Two of these lock the lower bearings of a theodolite, so 80 are needed a year. Each works radially in an M4 hole through a brass socket's wall; radii are from the socket's axis. At the lower hole the wall runs from 7 to 11.2 mm and the screw must press on a groove's floor at 6.2 mm. At the upper hole the wall runs from 12 to 17.5 mm and the floor is at 11.2 mm. The grooves are 5 mm wide and 0.8 mm deep. Both holes are on the same side, 19.5 mm apart in height, and between them the socket swells to a radius of 17.5 mm. Bare fingers tighten the screw, with up to 0.2 N m.

One screw has to suit both holes, and at the lower one fingers need room below the swell. With 14 mm from tip to head, the head's underside stands at a radius of 20.2 mm there, 2.7 mm outside the swell; at the upper hole it is further out still.

It is turned from C360 brass and lacquered. The head is 17 mm across and 3 mm thick with rounded edges, large enough for fingers yet 2.5 mm short of the distance between the two axes. The tip is flat and 3 mm across, so it sits inside the groove with 1 mm each side. At 0.2 N m the screw presses with about 0.2/(0.2 × 0.004) = 250 N. The groove's floor is round, so the flat tip meets it along a line 3 mm long, with 83 N on each mm. For brass on brass (E = 97 GPa, Poisson's ratio 0.34, so 54 800 MPa for the pair) the peak pressure is √(83 × 54 800/(π × 6.2)) = 480 MPa at the lower hole, and 360 MPa at the upper. That can leave a light mark, which does no harm on a floor 0.8 mm below the bearing's surface.

The M4 thread ends in a 3 mm neck, 1.5 mm long, so that the die can run out before the head. Twisting stress there is 38 MPa.

CAD program (CadQuery, mm):

```python
"""Thumbscrew. z = 0 is its tip, not the socket's axis; z runs outward to the head."""

import cadquery as cq

THUMB_L, KNOB_R = 14, 8.5

length = THUMB_L

d, end = 4, THUMB_L - 1.5
top = length + 3

result = (
    cq.Workplane("XZ")
    .moveTo(0, 0)
    .lineTo(1.5, 0)
    .lineTo(d / 2, 0.5)
    .lineTo(d / 2, end)
    .lineTo(1.5, end)
    .lineTo(1.5, length)
    .lineTo(KNOB_R - 0.8, length)
    .tangentArcPoint((KNOB_R, length + 0.8), relative=False)
    .lineTo(KNOB_R, top - 0.8)
    .tangentArcPoint((KNOB_R - 0.8, top), relative=False)
    .lineTo(4, top)
    .lineTo(4, top + 0.7)
    .lineTo(0, top + 0.7)
    .close()
    .revolve(360, (0, 0, 0), (0, 1, 0))
)
```
